The cap joins a propeller to the outer rotor of an air-cooled motor and must move the cooling air: 29 N m, 3,400 rpm, in rain. Heights run from the arm. The propeller sits at z = 72, on twelve M4 bolts on 39 mm or four on 29.5, entering up to 10 mm. A shaft of 18.98 mm passes through the middle; its flange, 23.5 mm across and 3 mm thick with four 7.5 mm lobes reaching 31.3 mm across, lies flush and takes M3 screws on 24 mm. A collar bears on the hub from behind at z = 61.3.

A steel ring, 145 mm outside and 137 inside, ends at z = 58.3 and is held by eight radial M2.5 screws at z = 55.5. In it sit 42 magnets, 8 mm wide, ending at z = 50, which need even spacing. Inside the magnets stands a still core, 130 mm across, which also ends at z = 50 and which the cap must clear. Its coils reach z = 59.3. Yearly need: 1,200.

Lift goes from the hub straight into the shaft's flange, so the outer face carries mainly torque and can be thin. I turn the cap from 6061 bar and mill the rest; 1,200 a year is few for a casting tool.

The hub is 10.7 mm thick, so a 10 mm bolt doesn't come through. Around the bolts, pockets 6.3 mm deep leave a skin as thin as 1.4 mm and sixteen 3 mm vanes, which work as a centrifugal fan. Air leaves by sixteen rim slots, 6.8 mm high. The underside at z = 61.3 runs 2 mm clear of the coils.

A 136.95 mm spigot centres the ring. At 29 N m each of its eight screws carries about 53 N. The spigot ends in 42 teeth, 3 mm long, with 8.1 mm between them to space the magnets. Slots are cut in pairs beside every second post, where the ring's threads also lie, so eight stops of an indexer finish the rim in one clamping.

The model, in CadQuery:

```python
"""Rotor cap."""

import cadquery as cq
from math import asin, cos, degrees, hypot, radians, sin, tan

HEIGHT = 72
BELL_D = 145
BREAK = 0.3  # broken edges
LEAD_IN = 0.5
HUB_D, HUB_STEP, HUB_CHAMFER, HUB_FILLET = 58, 2, 0.7, 0.8
FACE_Z = HEIGHT - 3
BLEND_D = 90  # where the flat face starts to sweep up to the hub
EDGE_W, EDGE_H = 1.5, 0.6  # bevel round the face
VENTS, VENT_W, POST_W = 16, 6.8, 4.4
VENT_TOP = FACE_Z - 1.4
VANE_H = 6.3
CAP_UNDER = VENT_TOP - VANE_H
VENT_FLOOR = 58  # the slots are cut in pairs, in to this distance from the axis, along every second post
CAP_BORE, CAP_MOUTH = 129, 132
VANE_W, VANE_IN, VANE_OUT, VANE_CORNER = 3, 24, 64, 3.1  # fan vanes under the face
CROWN_H = 3  # teeth that space the magnets
PROP_THREAD, PROP_CSK = 4, 4.8  # the propeller's bolts may enter 6 to 10
PROP_CIRCLES = [(39, 12, 0), (29.5, 4, 45)]  # circle, holes, first angle
RING_TOP = 58.3
RING_BORE = 137
RING_SCREWS, RING_SCREW_Z = 8, 55.5
SPIGOT_D = RING_BORE - 0.05  # H7/g6 in the ring
FLANGE_D, FLANGE_T, FLANGE_PLAY = 23.5, 3, 0.15
LOBES, LOBE_W, LOBE_SPAN, LOBE_CORNER, LOBE_ROOT = 4, 7.5, 31.3, 2, 1.6
FLANGE_PCD = 24
SHAFT_SEAT_D = 19
FLANGE_FILLET = 0.5
POLES = 42
CORE_L = 30
CORE_Z = 20
CORE_TOP = CORE_Z + CORE_L
MAGNET_W = 8
MAGNET_PLAY = 0.1
FLANGE_SCREW = (3, 6, 10, 2)  # DIN 7991
RING_SCREW = (2.5, 4.7, 8, 2.4)  # ISO 14581, hexalobular T8


def polar(r, angle):
    return (r * cos(radians(angle)), r * sin(radians(angle)))


def around(tool, count, first=0):
    """Copies of a tool, turned about the z axis."""
    return (
        cq.Workplane("XY")
        .polarArray(0, first, 360, count)
        .eachpoint(lambda loc: tool.val().moved(loc))
    )


def vane_pocket():
    """The opening between two parallel-sided vanes, about the x axis."""
    half = 180 / VENTS
    a_in = half - degrees(asin(VANE_W / 2 / VANE_IN))
    a_out = half - degrees(asin(VANE_W / 2 / VANE_OUT))
    return (
        cq.Workplane("XY", origin=(0, 0, CAP_UNDER))
        .moveTo(*polar(VANE_IN, -a_in))
        .lineTo(*polar(VANE_OUT, -a_out))
        .threePointArc((VANE_OUT, 0), polar(VANE_OUT, a_out))
        .lineTo(*polar(VANE_IN, a_in))
        .threePointArc((VANE_IN, 0), polar(VANE_IN, -a_in))
        .close()
        .extrude(VANE_H)
        .edges("|Z")
        .fillet(VANE_CORNER)
    )


def flange_pocket(play):
    r = FLANGE_D / 2 + play
    plane = cq.Workplane("XY", origin=(0, 0, HEIGHT - FLANGE_T))
    lobe = (
        plane.rect(LOBE_SPAN + 2 * play, LOBE_W + 2 * play)
        .extrude(FLANGE_T)
        .edges("|Z")
        .fillet(LOBE_CORNER + play)
    )
    return (
        plane.circle(r)
        .extrude(FLANGE_T)
        .union(lobe)
        .union(lobe.rotate((0, 0, 0), (0, 0, 1), 90))
        .edges("|Z")
        .filter(lambda e: abs(hypot(e.Center().x, e.Center().y) - r) < 0.01)
        .fillet(LOBE_ROOT - play)
    )


def cap_face():
    """The cap's front from the hub's edge outward: points of the chamfer, fillet, sweep and bevel."""
    r, foot = HUB_D / 2, HEIGHT - HUB_STEP
    return [(r - HUB_CHAMFER, HEIGHT), (r, HEIGHT - HUB_CHAMFER), (r, foot + HUB_FILLET), (r + HUB_FILLET, foot),
            (BLEND_D / 2, FACE_Z), (BELL_D / 2 - EDGE_W, FACE_Z), (BELL_D / 2, FACE_Z - EDGE_H)]


SWEEP_H, SWEEP_W = HEIGHT - HUB_STEP - FACE_Z, (BLEND_D - HUB_D) / 2 - HUB_FILLET
SWEEP_R = (SWEEP_W ** 2 + SWEEP_H ** 2) / (2 * SWEEP_H)
CROWN_Z = CORE_TOP - CROWN_H


def cap_inside():
    """The cap's recess from the crown's tips inward."""
    step = (CAP_MOUTH - CAP_BORE) / 2
    return [(CAP_MOUTH / 2, CROWN_Z), (CAP_MOUTH / 2, CORE_TOP + 0.5), (CAP_BORE / 2, CORE_TOP + 0.5 + step),
            (CAP_BORE / 2, CAP_UNDER), (SHAFT_SEAT_D / 2 + BREAK, CAP_UNDER), (SHAFT_SEAT_D / 2, CAP_UNDER + BREAK)]


def vent_end(x):
    """How far a slot reaches from one post, at x along it: to the side of the next post."""
    return x * tan(radians(360 / VENTS)) - POST_W / 2 / cos(radians(360 / VENTS))


def vent(side):
    """The rim slot on one side of the post on the x axis."""
    ends = [
        cq.Workplane("YZ", origin=(x, side * (vent_end(x) + POST_W / 2) / 2, VENT_TOP - VENT_W / 2))
        .slot2D(vent_end(x) - POST_W / 2, VENT_W)
        .val()
        for x in (VENT_FLOOR, BELL_D / 2)
    ]
    return cq.Workplane(obj=cq.Solid.makeLoft(ends, True))


face, pocket_z = cap_face(), HEIGHT - FLANGE_T
cap = (
    cq.Workplane("XZ")
    .polyline([face[4], *face[5:], (BELL_D / 2, RING_TOP), (SPIGOT_D / 2, RING_TOP),
               (SPIGOT_D / 2, CROWN_Z + LEAD_IN), (SPIGOT_D / 2 - LEAD_IN, CROWN_Z), *cap_inside(),
               (SHAFT_SEAT_D / 2, HEIGHT), *face[:3]])
    .radiusArc(face[3], -HUB_FILLET)
    .radiusArc(face[4], -SWEEP_R)
    .close()
    .revolve(360, (0, 0, 0), (0, 1, 0))
)

# Fan vanes
cap = cap.cut(around(vane_pocket(), VENTS, 180 / VENTS))

# Rim slots
for side in (-1, 1):
    cap = cap.cut(around(vent(side), VENTS // 2))

# Crown of teeth between the magnets
cap = cap.cut(
    cq.Workplane("XY", origin=(0, 0, CROWN_Z))
    .polarArray((CAP_MOUTH + RING_BORE) / 4, 0, 360, POLES)
    .rect(RING_BORE - CAP_MOUTH, MAGNET_W + MAGNET_PLAY)
    .extrude(CROWN_H)
)

# Pocket for the shaft's flange
cap = cap.cut(flange_pocket(FLANGE_PLAY))
pocket_floor = cq.Workplane("XY", origin=(0, 0, pocket_z))
cap = (
    cap.copyWorkplane(pocket_floor)
    .cskHole(SHAFT_SEAT_D, SHAFT_SEAT_D + 2 * FLANGE_FILLET, 90)
    .copyWorkplane(pocket_floor)
    .polarArray(FLANGE_PCD / 2, 0, 360, LOBES)
    .hole(FLANGE_SCREW[0])
)

# Propeller threads: ISO metric M4, through the hub
for pcd, count, first in PROP_CIRCLES:
    cap = (
        cap.copyWorkplane(cq.Workplane("XY", origin=(0, 0, HEIGHT)))
        .polarArray(pcd / 2, first, 360, count)
        .cskHole(PROP_THREAD, PROP_CSK, 90)
    )

# Threads for the ring
ring_thread = (
    cq.Workplane("YZ", origin=(BELL_D / 2, 0, RING_SCREW_Z))
    .circle(RING_SCREW[0] / 2)
    .extrude(-((BELL_D - CAP_BORE) / 2 + 1))
)
cap = cap.cut(around(ring_thread, RING_SCREWS))

result = cap
```
